Turned by a key, this plug drives a lock's cam and holds five sprung wafers; 200,000 a year, indoors. Distances run back from its flange seat: the bore is 12.9 mm across, narrowing 0.6° a side to 32.5, with a 16.4×2 mm counterbore in front, two crossed pairs of channels for the wafers, 5.2 wide and 13.8 across at their rear end at 19, and a recess 2.3 deep, to radius 8.2, whose shoulders 3.5 off the axis stop it 90° apart at 1 N m. Wafers (0.8×5×11.3, leg to 4.45 one side, 0.3 barb opposite) stand at 9.9 to 17.9, alternately handed, rising 1.2 on springs 1.8 across, 5.8 long, 3.55 off the axis; the 1.8 thick key has a 9 wide neck, 45° shoulders from 2.5, a 7 wide blade with 0.7 rebates and 0.4 grooves, and its tip at 21.8; the 2 thick cam, with a 7 square hole, seats at 33.4, behind a wave washer 0.9 high, under an M4×10 screw and 1.9 of washers, pulling 150 N sideways.

Slots, pockets and a profiled keyway in one piece call for die-cast zinc, chrome plated; only the M4 hole is drilled and tapped. The plug follows the bore's taper with 0.1 mm of radial clearance.

The die opens along the wafers. Their slots are 1.0 mm thick at the root and widen outwards by the draft, leaving 0.8 to 1.0 mm between them, with a ledge for each barb and a blind seat for each spring. Among the wafers the keyway is open above and below, so the die's halves can form it; a slide from the front forms the rest, with the wards and the shoulders' seat.

That leaves the middle split in two, so the stop lug, 7 mm wide, sits under the flange, close to where the key's neck drives. Pockets on both sides of the keyway core out the heavy front.

At the rear, a 6.8 mm square enters the cam. It is 1.7 mm long, shorter than the cam is thick, so the screw clamps the cam against the shoulder.

The model, in CadQuery:

```python
"""Plug. Its axis is z and its front is +z; the flange seat, from which the brief's distances run back, is at z = 3.5. The wafers slide along y."""

from math import radians, sqrt, tan
import cadquery as cq

DRAFT = 0.6
SLOPE = tan(radians(DRAFT))
SHANK_L = 29
BORE_D, SEAT_Z = 12.5, 3.5  # the bore's size is at the channels' rear end
CHANNEL_Z = -15.5
LUG_W = 7
LUG_R = 7.8
LUG_H = 2
KEY_T = 1.8
KEY_L = 47.3
NECK_W = 9
NECK_END = 28
BLADE_W = 7
SHOULDER_END = NECK_END + (NECK_W - BLADE_W) / 2
REBATE_Y, REBATE_DEEP = 0.9, 0.7
GROOVE_Y, GROOVE_W, GROOVE_DEEP = -0.75, 1, 0.4
CODE = (2, 2, 0, 2, 0)
CUT_STEP = 0.55
FIRST_CUT = 35.4
CUT_PITCH = 2
CUTS = [(FIRST_CUT + i * CUT_PITCH, BLADE_W / 2 - depth * CUT_STEP) for i, depth in enumerate(CODE)]
KEY_OUT = 23  # of the key stays in front of the plug
FLANGE_D, FACE_Z, FACE_EDGE, DISH_D = 16, 6, 0.7, 5
KEY_PLAY, WARD_LEAD = 0.1, 1.5
PLUG_PLAY, PLUG_LEAD = 0.1, 0.3
WAVE_H = 0.9
CAM_Z = -SHANK_L - WAVE_H
BOW_Z = FACE_Z + KEY_OUT  # the bow's top, with the key home
KEYWAY_Z = BOW_Z - KEY_L - 0.5
SQUARE, SQUARE_R, SPIGOT_L, SQUARE_PLAY = 7, 1, 1.7, 0.2
SPIGOT_Z = CAM_Z - SPIGOT_L
SCREW_D, TAP_DRILL, TAP_DEEP, DRILL_DEEP = 4, 3.3, 9, 11  # M4 for the cam screw
CORING_Z, CORING_L, CORING_R, SPINE, WEB = -1.8, 4.6, 0.8, 5.8, 1.8
WAFER_T = 0.8
WAFER_W = 5
WAFER_PLAY = 0.1
WINDOW_W = 2.6
LEG_X = 4.45
LEG_Y = 1.6
BARB = 0.3
BARB_Y = 1
SIDE_STEP = 0.25
LIFT = 1.2  # with the key out, the spring lifts the wafer until the barb meets the ledge
SPRING_L = 5.8
SPRING_X, SPRING_HOLE = 3.55, 2
SEAT_Y, LEDGE_Y = LEG_Y + LIFT - SPRING_L, BARB_Y + LIFT
WAFER_Z = [BOW_Z - x for x, _ in CUTS]
SIDES = [(-1) ** i for i in range(len(CODE))]  # the springs stand left and right in turn
CAM_ANGLE = 45


def bore_r(z):
    return BORE_D / 2 + (z - CHANNEL_Z) * SLOPE


def keyway_section(play, ward=1):
    """The blade's section grown by play: a rebate and a groove in each face, the same after half a turn. A ward under 1 is that part of its size."""
    t, w = KEY_T / 2 + play, BLADE_W / 2 + play
    groove, half, rebate = GROOVE_Y + GROOVE_W / 2, ward * (GROOVE_W / 2 - play), w - ward * (BLADE_W / 2 - REBATE_Y)
    side = [(t, -w), (t, groove - half), (t - ward * GROOVE_DEEP, groove - half), (t - ward * GROOVE_DEEP, groove + half), (t, groove + half),
            (t, rebate), (t - ward * REBATE_DEEP, rebate), (t - ward * REBATE_DEEP, w)]
    return side + [(-x, -y) for x, y in side]


def make_keyway():
    """From the front: a dished lead-in, a plain mouth for the key's neck, a seat for its shoulders that also centres the tip, and
    only then the wards, whose fronts are pointed."""
    wards_z = WAFER_Z[0] + CUT_PITCH
    play = lambda z: KEY_PLAY + (z - WAFER_Z[0]) * SLOPE
    wards = [
        cq.Workplane("XY", origin=(0, 0, z)).polyline(keyway_section(play(z), ward)).close().val()
        for z, ward in ((WAFER_Z[0], 1), (wards_z - WARD_LEAD / 2, 1), (wards_z + WARD_LEAD / 2, 0.2))
    ]
    seat = play(BOW_Z - NECK_END)
    mouth = [
        cq.Workplane("XY", origin=(0, 0, z)).rect(KEY_T + 2 * play(z), width + 2 * play(z)).val()
        for z, width in ((wards_z + WARD_LEAD / 2, BLADE_W), (BOW_Z - SHOULDER_END + seat, BLADE_W),
                         (BOW_Z - NECK_END + seat, NECK_W), (FACE_Z, NECK_W))
    ]
    dish = cq.Solid.makeCone(0, DISH_D / 2, DISH_D / 2, cq.Vector(0, 0, FACE_Z - DISH_D / 2))
    return (
        cq.Workplane(obj=cq.Solid.makeLoft(wards, True))
        .union(cq.Workplane(obj=cq.Solid.makeLoft(mouth, True)))
        .union(cq.Workplane(obj=dish))
    )


def drafted_cut(x, y, z, width, length, way):
    """A rectangular cut from y upward (way 1) or downward (way -1) that widens with the draft."""
    grow = 2 * BORE_D * SLOPE
    return (
        cq.Workplane(cq.Plane((x, y, z), (1, 0, 0), (0, way, 0)))
        .rect(width, length)
        .workplane(offset=BORE_D)
        .rect(width + grow, length + grow)
        .loft(ruled=True)
    )


def make_passage(way):
    """The keyway among the wafers, from the lower ward up (way 1) or from the upper ward down (way -1)."""
    return drafted_cut(-way * REBATE_DEEP / 2, -way * (REBATE_Y + KEY_PLAY), (WAFER_Z[0] + KEYWAY_Z) / 2,
                       KEY_T - REBATE_DEEP + 2 * KEY_PLAY, WAFER_Z[0] - KEYWAY_Z, way)


def make_slots(way):
    """The wafers' slots, from above (way 1) or below (way -1). They meet at a ledge for the barb on one side, at the spring's seat on the other."""
    wall, step = WAFER_W / 2 + WAFER_PLAY, -WINDOW_W / 2
    left, right = (-wall, LEG_X + SIDE_STEP) if way > 0 else (-wall - BARB, wall)
    slots = cq.Workplane("XY")
    for z, side in zip(WAFER_Z, SIDES):
        for y, x0, x1 in ((LEDGE_Y, left, step), (SEAT_Y, step, right)):
            slots = slots.union(drafted_cut(side * (x0 + x1) / 2, y, z, x1 - x0, WAFER_T + 2 * WAFER_PLAY, way))
            if x1 > SPRING_X:
                spring_hole = cq.Solid.makeCone(SPRING_HOLE / 2, SPRING_HOLE / 2 + BORE_D * SLOPE, BORE_D,
                                                cq.Vector(side * SPRING_X, y, z), cq.Vector(0, way, 0))
                slots = slots.union(cq.Workplane(obj=spring_hole))
    return slots


tapped = True

cam_r = bore_r(CAM_Z) - PLUG_PLAY
plug = (
    cq.Workplane("XZ")
    .moveTo(0, CAM_Z)
    .lineTo(cam_r - PLUG_LEAD, CAM_Z)
    .lineTo(cam_r + PLUG_LEAD * SLOPE, CAM_Z + PLUG_LEAD)
    .lineTo(bore_r(SEAT_Z) - PLUG_PLAY, SEAT_Z)
    .lineTo(FLANGE_D / 2, SEAT_Z)
    .lineTo(FLANGE_D / 2, FACE_Z - FACE_EDGE)
    .tangentArcPoint((FLANGE_D / 2 - FACE_EDGE, FACE_Z), relative=False)
    .lineTo(0, FACE_Z)
    .close()
    .revolve(360, (0, 0, 0), (0, 1, 0))
)

# stop lug
lug_x = sqrt(LUG_R**2 - (LUG_W / 2) ** 2)
lug = (
    cq.Workplane("XY", origin=(0, 0, SEAT_Z - LUG_H))
    .moveTo(0, -LUG_W / 2)
    .lineTo(-lug_x, -LUG_W / 2)
    .threePointArc((-LUG_R, 0), (-lug_x, LUG_W / 2))
    .lineTo(0, LUG_W / 2)
    .close()
    .extrude(LUG_H)
)

# drive square
square = (
    cq.Workplane("XY", origin=(0, 0, SPIGOT_Z))
    .transformed(rotate=(0, 0, CAM_ANGLE))
    .rect(SQUARE - SQUARE_PLAY, SQUARE - SQUARE_PLAY)
    .extrude(SPIGOT_L)
    .edges("|Z")
    .fillet(SQUARE_R)
)

plug = plug.union(lug).union(square).cut(make_keyway())
for way in (1, -1):
    plug = plug.cut(make_passage(way)).cut(make_slots(way))

# cored out on both sides of the keyway's mouth
grow = BORE_D / 2 * tan(radians(3))
core_floor = cq.Sketch().rect(BORE_D / 2, CORING_L).vertices().fillet(CORING_R).reset()
core_top = cq.Sketch().rect(BORE_D / 2 + 2 * grow, CORING_L + 2 * grow).vertices().fillet(CORING_R + grow).reset()
for side in (1, -1):
    for x in (-(SPINE + BORE_D / 2) / 2, (SPINE + BORE_D / 2) / 2):
        core = (
            cq.Workplane(cq.Plane((x, side * WEB / 2, CORING_Z), (1, 0, 0), (0, side, 0)))
            .placeSketch(core_floor, core_top.moved(cq.Location(cq.Vector(0, 0, BORE_D / 2))))
            .loft(ruled=True)
        )
        plug = plug.cut(core)

if tapped:
    plug = (
        plug.faces("<Z")
        .workplane(origin=(0, 0, SPIGOT_Z))
        .cboreHole(TAP_DRILL, SCREW_D, TAP_DEEP, DRILL_DEEP)
    )

result = plug
```
